In a model-car servo this pinion drives the output gear, and is itself turned by a wheel fixed on one end. Heights are along its axis from that end, z = 0.
- Runs greased on a fixed, hardened 2.00 mm pin at up to 333 rpm, reversing.
- Output gear: steel, module 0.5, 32 teeth, 20°, shifted in by 0.3 module, centres 11 mm, z 2.6 to 6.6. The ratio is 32:12.
- Tooth load at stall: 100 N.
- The wheel fills z 0 to 2.2 and must pass on the full torque, about 0.34 N m, without slipping.
- Free room on the pin: z -0.15 to 6.45.
- Lost motion in the steering matters, so play on the pin must be small.
- Quantity: 20,000 a year.

100 N on 3.8 mm of shared face gives about 1,200 MPa between the flanks at the pitch point. I take 42CrMo4 bar that is already hardened and tempered, with a yield of 900 MPa; its flanks begin to yield near 1,600. As nothing is quenched afterwards, the bore can be reamed to size, 2.01 mm for the 2.00 mm pin. The reamer runs through again once the wheel is pressed on, as that closes the bore a little.

The blank is turned and reamed, then hobbed along its whole length. With 12 teeth a standard profile would be undercut, so the teeth are shifted out by 0.3 module, which just avoids it and matches the gear.

Over the first 2.2 mm the teeth are turned down from 7.3 to 6.3 mm. These short teeth press into a toothed hole in the wheel and key it, and the full teeth behind them form the shoulder it seats on. The pinion is 6.4 mm long, 0.2 mm less than its room.

CAD program (build123d, mm):

```python
"""Top pinion."""

from collections import namedtuple
from math import acos, cos, pi, radians, sin, tan
from build123d import *

Gear = namedtuple("Gear", "module teeth shift topping", defaults=[0])  # shift and topping in modules
PRESSURE_ANGLE, BACKLASH = 20, 0.025
TOP_PINION = Gear(0.5, 12, 0.3)
PIN_BORE = 2.01
TOP_WHEEL_H = 2.2
TOP_PINION_H = 6.4
TOP_STUB_D = 6.3
EDGE = 0.15


def polar(r, angle):
    return r * cos(angle), r * sin(angle)


def turned(*profile):
    """A body of revolution about z from its (diameter, z) corners."""
    with BuildPart(mode=Mode.PRIVATE) as made:
        with BuildSketch(Plane.XZ):
            with BuildLine():
                Polyline(*[(d / 2, z) for d, z in profile], close=True)
            make_face()
        revolve(axis=Axis.Z)
    return made.part


def tip_d(gear):
    return gear.module * (gear.teeth + 2 + 2 * gear.shift - 2 * gear.topping)


def root_d(gear):
    return gear.module * (gear.teeth - 2.5 + 2 * gear.shift)


def half_tooth(gear, r):
    """Half the angle that an involute tooth takes up at radius r."""
    pitch_r, a = gear.module * gear.teeth / 2, radians(PRESSURE_ANGLE)
    thick = gear.module * (pi / 2 + 2 * gear.shift * tan(a)) - BACKLASH
    at_r = acos(min(1, pitch_r * cos(a) / r))
    return thick / (2 * pitch_r) + tan(a) - a - tan(at_r) + at_r


def toothed(gear):
    """The outline of a spur gear, with a tooth on +x."""
    root, tip, step = root_d(gear) / 2, tip_d(gear) / 2, 2 * pi / gear.teeth
    radii = [root + (tip - root) * k / 4 for k in range(5)]
    with BuildSketch(mode=Mode.PRIVATE) as outline:
        with BuildLine():
            for k in range(gear.teeth):
                rising = [polar(r, k * step - half_tooth(gear, r)) for r in radii]
                falling = [polar(r, k * step + half_tooth(gear, r)) for r in radii]
                Spline(*rising)
                ThreePointArc(rising[-1], polar(tip, k * step), falling[-1])
                Spline(*falling)
                ThreePointArc(falling[0], polar(root, (k + 0.5) * step), polar(root, (k + 1) * step - half_tooth(gear, root)))
        make_face()
    return outline.sketch


gear = TOP_PINION
height = TOP_PINION_H
stub_d = TOP_STUB_D
stub_h = TOP_WHEEL_H
bore = PIN_BORE

with BuildPart() as part:
    extrude(toothed(gear), amount=height)
    add(turned((bore, 0), (stub_d - 2 * EDGE, 0), (stub_d, EDGE), (stub_d, stub_h), (tip_d(gear) + 1, stub_h),
               (tip_d(gear) + 1, height), (bore, height)), mode=Mode.INTERSECT)

result = part.part
```
